When the main strips of a 12 kV fuse link melt, current must pass down the middle of the link to a loaded release wire at the far end. This part is the path.

- It lies in a ceramic bore of 11.8 mm, filled with sand. Datum: the outer face of a copper collar with an 11 mm hole at the near end.
- Its near end is fixed on that face, outside the hole, by a sleeve 1 mm thick.
- Its far end is welded to a rivet head, 2.8 mm across, 4 mm off the axis at 220.5 mm. The release wire, 0.3 mm nichrome, already crosses the head's middle. Its support starts at 215.5 mm.
- In normal service it must take under 0.1 A from 0.88 V.
- It must melt after the release wire, and its arc must die before that of the strips, which are 632 mm long. Peak voltage is 17 kV.
- 30,000 a year.

The path must be longer than 632 mm within some 220 mm, so the wire has to be coiled. Nichrome gives the resistance. At 0.3 mm it matches the release wire, which is under load and should therefore give way first as both heat; a test must confirm that.

Thirty-eight open turns at 3 mm radius, with the ends, make about 770 mm. That is 17,000/770 = 22 V/mm, against 27 for the strips. Resistance is 1.1 × 0.77/0.0707 = 12 ohms, so 0.88 V drives only 0.07 A.

The coil is 6.3 mm across, which leaves 2.75 mm of sand to the bore. A pitch of 5.6 mm keeps sand between turns.

The near end is a straight 8 mm tail that leaves sideways and reaches past the hole's edge onto the collar. The far end stops 3 mm short of the support, steps outward and runs straight for the weld, beside the release wire.

CAD program (build123d, mm):

```python
"""Striker coil. 770 of wire, 12 ohms: longer than the main strips, so that its arc dies first.

z runs toward the release wire, from the tail's axis, which lies 0.5 outside the collar's outer face.
"""

from build123d import *

body_l = 291.5
contact_l = 34
collar_t = 1.2
core_l = 276
pin_recess = 1.5
nose_l = 4.5
housing_t = 0.8
spring_l = 54
insulator_t = 2
socket_l = 5.6
bridge_l = 35
terminal_inset = 5
wire_d, wire_lap = 0.3, 4
coil_r, coil_turns, coil_tail, coil_gap, coil_bend = 3, 38, 8, 3, 1
stop_t = 1
end_z = body_l / 2 + contact_l
collar_z = core_l / 2 + collar_t
nose_z = end_z - pin_recess
insulator_z = nose_z - nose_l
spring_z = insulator_z - insulator_t - spring_l
bridge_z = spring_z - housing_t - socket_l - bridge_l
coil_z = -collar_z - stop_t / 2
coil_pitch, coil_lead = (bridge_z - coil_gap - coil_z) / coil_turns, coil_gap + terminal_inset + wire_lap / 2

top = coil_turns * coil_pitch
with BuildSketch(Plane.XZ) as section, Locations((coil_r, 0)):
    Circle(wire_d / 2)
with BuildPart() as turn:
    sweep(section.sketch, Edge.make_helix(coil_pitch, coil_pitch, coil_r), is_frenet=True)
with BuildPart() as coil:
    extrude(section.sketch, coil_tail)
    with Locations([(0, 0, k * coil_pitch) for k in range(coil_turns)]):
        add(turn.part)
    with BuildLine():
        FilletPolyline((coil_r, 0, top), (coil_r, coil_r, top), (coil_r, coil_r, top + coil_lead), radius=coil_bend)
    sweep(Pos(Z=top) * section.sketch)

result = coil.part
```
